Please design the central body of an air-driven pump, 400 a year, kept light. Datum: its centre, x along the rod, z up.

- Cylinders, 150 mm bore and 159 outside, butt at x = ±61. Centre and seal them within 8 mm of their bores.
- A 30 mm rod slides through. Each end has a 40 x 25 mm bush, flush at x = ±69, then a 38 x 7 mm seal space.
- Four 7/16 studs per end at y, z = ±65.5, each tightened to 12.7 kN.
- Valve stack, 117 x 104 mm, on z = 80; 5/16 screws at x ±47.5, y ±41. Its 36 x 10 mm slots at y = 11 serve the front cylinder (x = -16), exhaust (0) and rear cylinder (16).
- A pilot block hangs to z = 38 at y = -27, needing 80 x 28 mm. Plungers of 6 mm reach it from both ends at z = 50, through 1/2-20 bushings with 16 mm hexagons.
- A 1 NPT muffler goes underneath.

Air is 8.6 bar and damp.

The body joins two cylinders, guides the rod and carries air to and from the valve, so one cored casting replaces many joints. I choose aluminium A356, sand cast, heat treated, machined and painted, because it must be light.

A cored room round the rod collects the exhaust. The middle slot and the pilot pocket both open into it, and the muffler port leaves below. The outer slots stop at z = 44, above the room, and meet 22 mm air holes bored from the ends.

Each end has a 149.8 mm spigot, 8 mm long, with an O-ring groove. Spigot and bush seat are cut from the same end, so rod and cylinder line up. Behind each seal space 9 mm of metal remains before the exhaust room.

The stud nuts sit on milled seats 12 mm behind the cylinder faces. At 12.7 kN the washer presses on about 190 mm², or 66 MPa. The plunger bushings get 24 mm recesses, 4.5 mm deep, so that their heads stay below the end faces.

CAD program (CadQuery, mm):

```python
"""Housing."""

import math
import cadquery as cq

UNC_5_16, UNF_1_2 = (7.94, 1.411, 6.55), (12.7, 1.27, 11.45)  # diameter, pitch, drill
NPT_1_D = 33.1
CLEAR_7_16 = 12
TAPPED = {UNC_5_16: 16, UNF_1_2: 17.5}  # depth of blind threads
STOCK = 2.5
DRAFT = 1.5
LEAD_IN, SHORT_LEAD_IN, LEAD_SLOPE = 1.5, 1, math.tan(math.radians(30))  # where a seal enters a bore
SQUARE = 80
STUD_AT = 65.5
STUDS = [(a * STUD_AT, b * STUD_AT) for a, b in ((1, 1), (-1, 1), (-1, -1), (1, -1))]
HOUSING_END = 61
NUT_SEAT = 49
BORE = 150
SPIGOT = 8
SPIGOT_D = 149.8
GROOVE_D, GROOVE_AT, GROOVE_W = 145.2, LEAD_IN + 0.5, 4  # for O-rings 145 x 3
BUSH_D = 40
BUSH_L = 25
CUP_D = 38
CUP_W = 7
ROD_HOLE = 30.5
WAIST = 49
WAIST_Z = -45
WAIST_R = 42
EXHAUST_Z = -51
ROOM_X, ROOM_Y, ROOM_Z = 28, 39, (-33, 35)  # the cored exhaust room
AIR_HOLE, AIR_AT = 22, (11, 52)
SEAT_SLOT = (6, 55.5, 54.5)
PILOT_Y = -27
PILOT_Z = 50
POCKET_L = 80
POCKET_W = 28
POCKET_R = 8.5
POCKET_FLOOR = 32
PLUNGER_HOLE = 6.5
GLAND_D = 9.2
GLAND_AT = 42
GLAND_W = 2.6
BUSHING_SINK = (24, 4.5)
BUSHING_SEAT = HOUSING_END + SPIGOT - BUSHING_SINK[1]
PLATE_W = 104
VALVE_SCREWS = [(a * 47.5, b * 41) for a, b in ((1, 1), (-1, 1), (-1, -1), (1, -1))]
PORT_PITCH = 16
PORTS, SLOT_Y, SLOT_L, SLOT_W = (-PORT_PITCH, 0, PORT_PITCH), 11, 36, 10  # front cylinder, exhaust, rear cylinder
SLOT_FLOOR = 44


def drill(body, plane, points, *steps):
    """Drills (diameter, depth) steps down from a plane at each point."""
    for d, depth in steps:
        body = body.copyWorkplane(cq.Workplane(plane)).pushPoints(points).hole(d, depth)
    return body


def tapped(thread, drilled=None):
    """The steps of a tapped hole."""
    d, pitch, core = thread
    return (d, TAPPED[thread]), (core, drilled or TAPPED[thread] + 3 * pitch)


def half_turn(body):
    """Turns a body half round about z."""
    return body.rotate((0, 0, 0), (0, 0, 1), 180)


def spigot():
    """Enters a cylinder; it stands on the housing's end and carries an O-ring."""
    ring = (
        cq.Workplane("YZ", origin=(HOUSING_END + GROOVE_AT, 0, 0))
        .circle(BORE / 2)
        .circle(GROOVE_D / 2)
        .extrude(GROOVE_W)
    )
    return (
        cq.Workplane("YZ", origin=(HOUSING_END, 0, 0))
        .circle(SPIGOT_D / 2)
        .extrude(SPIGOT)
        .faces(">X")
        .edges()
        .chamfer(0.5)
        .cut(ring)
    )


def housing_blank():
    """The outside of the casting, parted on y = 0."""
    inner, top, height = NUT_SEAT - 3.2, SQUARE + STOCK + 1, SQUARE + 1.3
    slope = math.tan(math.radians(1.1))
    drawn = SQUARE * slope

    # one half of the mould: two flanges with the waist between them
    gap = (
        cq.Workplane("XY", origin=(0, 0, -100))
        .polyline([(-inner, 0), (inner, 0), (inner + drawn, SQUARE), (-inner - drawn, SQUARE)])
        .close()
        .extrude(200)
    )
    flanges = (
        cq.Workplane("YZ", origin=(-HOUSING_END, 0, 0))
        .polyline([(0, -height), (SQUARE, drawn - height), (SQUARE, height - drawn), (0, height)])
        .close()
        .extrude(2 * HOUSING_END)
        .edges("|X")
        .edges(">Y")
        .fillet(SQUARE - STUD_AT)
        .cut(gap)
    )
    waist = (
        cq.Workplane("YZ", origin=(-NUT_SEAT - 1, 0, 0))
        .polyline([(0, WAIST_Z - 0.6), (WAIST, WAIST_Z + 0.6), (WAIST, 72), (0, 72)])
        .close()
        .extrude(2 * (NUT_SEAT + 1))
        .edges("|X")
        .edges(">Y")
        .edges("<Z")
        .fillet(WAIST_R)
    )
    # the waist runs into the flanges
    half = (
        flanges.union(waist)
        .edges()
        .filter(
            lambda e: inner - 1 < abs(e.Center().x) < NUT_SEAT
            and e.Center().y < WAIST + 1
            and WAIST_Z - 5 < e.Center().z < 71
        )
        .fillet(6)
    )

    # pad for the valves
    side = PLATE_W / 2
    pad = (
        cq.Workplane("YZ", origin=(-NUT_SEAT - 1, 0, 0))
        .polyline([(-side, 67 + side * slope), (0, 67), (side, 67 + side * slope), (side, top), (-side, top)])
        .close()
        .extrude(2 * (NUT_SEAT + 1))
    )
    boss = cq.Workplane("XY", origin=(0, 0, EXHAUST_Z - STOCK)).circle(27).extrude(20)
    return half.union(half_turn(half)).union(pad).union(boss)


def housing_room():
    """The cored exhaust room."""

    def section(inset):
        return (
            cq.Sketch()
            .rect(2 * (ROOM_X - inset), ROOM_Z[1] - ROOM_Z[0] - 2 * inset)
            .vertices()
            .fillet(12 - inset)
            .reset()
        )

    half = (
        cq.Workplane("XZ", origin=(0, 0, sum(ROOM_Z) / 2))
        .placeSketch(
            section(0),
            section(ROOM_Y * math.tan(math.radians(DRAFT))).moved(cq.Location(cq.Vector(0, 0, ROOM_Y))),
        )
        .loft(ruled=True)
        .faces("<Y")
        .edges()
        .fillet(8)
    )
    # follows the round waist
    limit = (
        cq.Workplane("XY", origin=(0, 0, ROOM_Z[0] - 1))
        .box(2 * ROOM_X + 2, 2 * ROOM_Y + 2, 2 * SQUARE, centered=(True, True, False))
        .edges("|X")
        .fillet(WAIST_R - 10)
    )
    return half.union(half_turn(half)).intersect(limit)


end = HOUSING_END + SPIGOT

# the casting, machined on its top
above = cq.Workplane("XY", origin=(0, 0, SQUARE)).box(500, 500, 50, centered=(True, True, False))
housing = housing_blank().cut(above)
housing = housing.union(spigot()).union(half_turn(spigot()))

for side in (-1, 1):
    face, flange, seat = [
        cq.Plane(origin=(side * x, 0, 0), xDir=(0, side, 0), normal=(side, 0, 0))
        for x in (end, HOUSING_END, BUSHING_SEAT)
    ]
    pilot = [(side * PILOT_Y, PILOT_Z)]
    housing = drill(housing, face, [(0, 0)], (BUSH_D, BUSH_L), (CUP_D, BUSH_L + CUP_W))
    housing = housing.cut(
        cq.Workplane(
            obj=cq.Solid.makeCone(
                BUSH_D / 2 + SHORT_LEAD_IN * LEAD_SLOPE,
                BUSH_D / 2,
                SHORT_LEAD_IN,
                cq.Vector(side * end, 0, 0),
                cq.Vector(-side, 0, 0),
            )
        )
    )
    housing = drill(housing, face, [(side * AIR_AT[0], AIR_AT[1])], (AIR_HOLE, end - PORT_PITCH))
    housing = drill(
        housing, face, pilot, BUSHING_SINK, (GLAND_D, end - GLAND_AT), (PLUNGER_HOLE, end - POCKET_L / 2 + 2)
    )
    housing = drill(housing, seat, pilot, *tapped(UNF_1_2, BUSHING_SEAT - GLAND_AT - GLAND_W))
    housing = drill(housing, flange, STUDS, (CLEAR_7_16, 15))

# milled seats of the nuts
seats = (
    cq.Workplane("XY", origin=(0, 0, SEAT_SLOT[2]))
    .rarray(2 * NUT_SEAT - SEAT_SLOT[0], SEAT_SLOT[1] + SQUARE + 5, 2, 2)
    .slot2D(SQUARE + 5 - SEAT_SLOT[1] + SEAT_SLOT[0], SEAT_SLOT[0], 90)
    .extrude(30)
)
housing = housing.cut(seats).cut(seats.rotate((0, 0, 0), (1, 0, 0), 180))

# the exhaust room and the rod's way through it
rod_hole = cq.Workplane("YZ", origin=(-end, 0, 0)).circle(ROD_HOLE / 2).extrude(2 * end)
housing = housing.cut(housing_room()).cut(rod_hole)

pocket = (
    cq.Workplane("XY", origin=(0, PILOT_Y, POCKET_FLOOR))
    .rect(POCKET_L, POCKET_W)
    .extrude(SQUARE - POCKET_FLOOR)
    .edges("|Z")
    .fillet(POCKET_R)
)
exhaust_slot = (
    cq.Workplane("XY", origin=(PORTS[1], SLOT_Y, POCKET_FLOOR))
    .slot2D(SLOT_L, SLOT_W, 90)
    .extrude(SQUARE - POCKET_FLOOR)
)
air_slots = (
    cq.Workplane("XY", origin=(0, 0, SLOT_FLOOR))
    .pushPoints([(PORTS[0], SLOT_Y), (PORTS[2], SLOT_Y)])
    .slot2D(SLOT_L, SLOT_W, 90)
    .extrude(SQUARE - SLOT_FLOOR)
)
housing = housing.cut(pocket).cut(exhaust_slot).cut(air_slots)

housing = drill(housing, cq.Plane(origin=(0, 0, SQUARE)), VALVE_SCREWS, *tapped(UNC_5_16))
below = cq.Plane(origin=(0, 0, EXHAUST_Z - 5), xDir=(1, 0, 0), normal=(0, 0, -1))
housing = drill(housing, below, [(0, 0)], (60, 5), (NPT_1_D, 28))

result = housing
```
